- Ties two motor housings together at deck level, 15 mm apart, and offers fixing holes for whatever the user adds.
- Datum: centre of a 15 mm cube, its room between the housings.
- Housings: at x = ±7.5, each with a groove along z at y = 0: 4.2 mm round, mouth 3 mm, centred 2.1 mm in, 2.9 mm deep.
- Below, at y = +9.6, an axle runs along z in bearing eyes 7.7 mm across, with spring clips about 7.2 mm across on it between the eyes; nothing may touch them.
- Rivets of the system (hole 4.1 mm, slot 6.6 x 2.7) must fit from above (-y) and from one end (+z).
- Loads: 10 N from above; 20 N pulling the housings apart.
- Slid in by hand, many times.
- 40,000 a year.

PA6 is tough enough for pins that are pushed in and out for years. The piece is a moulded shell with walls of about 2 mm, open below and at one end, so that a single slide forms the inside. The two walls with rivet holes are the top and the closed end.

A pin stands in the middle of each side. Its head is 4.25 mm, slightly more than the groove, so it slides by hand and stays by friction. The neck, 2.8 x 4 mm, sees only 20 N / 11 mm² = 1.8 MPa. The head is cut off at 2.3 mm, which leaves 0.6 mm above the groove's floor. That is room for the gate, which sits on a pin's tip, where no outer face shows it.

The lower edge is cut away to a radius of 4.1 mm round the axle, 0.25 mm clear of the eyes.

The part in build123d (millimetres):

```python
"""Angle girder. Angle girder 15 with a pin on each side, at x = ±7.5. Its walls with rivet holes face -y and +z."""

from math import radians, tan
from build123d import *

DRAFT = 0.6
GRID = 15
HALF = GRID / 2
EDGE = 0.2
GROOVE_IN = 2.1  # from the face to the groove's middle
PIN_D = 4.25  # the head is tight in the groove: a pin or rail slides at 25 to 35 N
PIN_NECK = 2.8
PIN_HIGH = 2.8
GIRDER_PIN_HIGH = 2.3  # leaves room over the groove's floor for the gate on its tip
PIN_LONG = 4
LEAD_IN = 0.4
VEE_TIP, VEE_ROOT, VEE_FLOOR = 2.4, 0.8, 0.4  # the slit that makes rails and strips springy
KEYHOLE_D, KEYHOLE_L, KEYHOLE_W = 4.1, 6.6, 2.7
GIRDER_WALL = 2
GIRDER_RELIEF_R = 4.1  # clears the eyes and the axle clips


def lean(height, angle=DRAFT):
    """What a drafted wall moves sideways over that height."""
    return height * tan(radians(angle))


def system_pin(place, length=PIN_LONG, slit=False, high=PIN_HIGH):
    """The pin or rail that slides in a groove, along z. It stands on the place's x, toward its +y."""
    with BuildPart() as pin:
        with BuildSketch():
            with Locations((0, GROOVE_IN)):
                Circle(PIN_D / 2)
            Rectangle(PIN_NECK, GROOVE_IN, align=(Align.CENTER, Align.MIN))
            Rectangle(2 * PIN_D, high, align=(Align.CENTER, Align.MIN), mode=Mode.INTERSECT)
            if slit:
                Polygon((-VEE_ROOT / 2, VEE_FLOOR), (VEE_ROOT / 2, VEE_FLOOR), (VEE_TIP / 2, high), (-VEE_TIP / 2, high), align=None, mode=Mode.SUBTRACT)
        extrude(amount=length / 2, both=True)
        with BuildSketch(Plane.XZ) as ends:
            Rectangle(PIN_D + 0.2, length)
            chamfer(ends.vertices(), LEAD_IN + 0.1)
        extrude(amount=-high, mode=Mode.INTERSECT)
    return place * pin.part


def on_face(angle, out, along=0, z=0):
    """A place on the face that looks toward that angle, so far out from the z axis."""
    return Rot(0, 0, angle - 90) * Pos(along, out, z)


def keyhole_section(plane):
    with BuildSketch(plane) as section:
        Rectangle(KEYHOLE_L, KEYHOLE_W)
        Circle(KEYHOLE_D / 2)
    return section.sketch


def girder_room_section(y):
    inset = GIRDER_WALL - lean(y + HALF - GIRDER_WALL, 1) + 0.1
    with BuildSketch(Plane.XZ.offset(-y)) as section:
        with Locations((0, HALF - inset)):
            Rectangle(GRID - 2 * inset, GRID, align=(Align.CENTER, Align.MAX))
    return section.sketch


with BuildPart() as girder:
    Box(GRID, GRID, GRID)
    chamfer(girder.edges(), EDGE)
    loft([girder_room_section(y) for y in (GIRDER_WALL - HALF, HALF)], mode=Mode.SUBTRACT)
    with Locations((0, HALF + GROOVE_IN, 0)):
        Cylinder(GIRDER_RELIEF_R, GRID, mode=Mode.SUBTRACT)
    extrude(keyhole_section(Plane.XY), HALF, mode=Mode.SUBTRACT)
    extrude(keyhole_section(Plane.XZ), HALF, mode=Mode.SUBTRACT)
    for wall in (girder.faces().sort_by(Axis.Z)[-1], girder.faces().sort_by(Axis.Y)[0]):
        chamfer(wall.inner_wires()[0].edges(), EDGE)
    for angle in (0, 180):
        add(system_pin(on_face(angle, HALF), high=GIRDER_PIN_HIGH))

result = girder.part
```
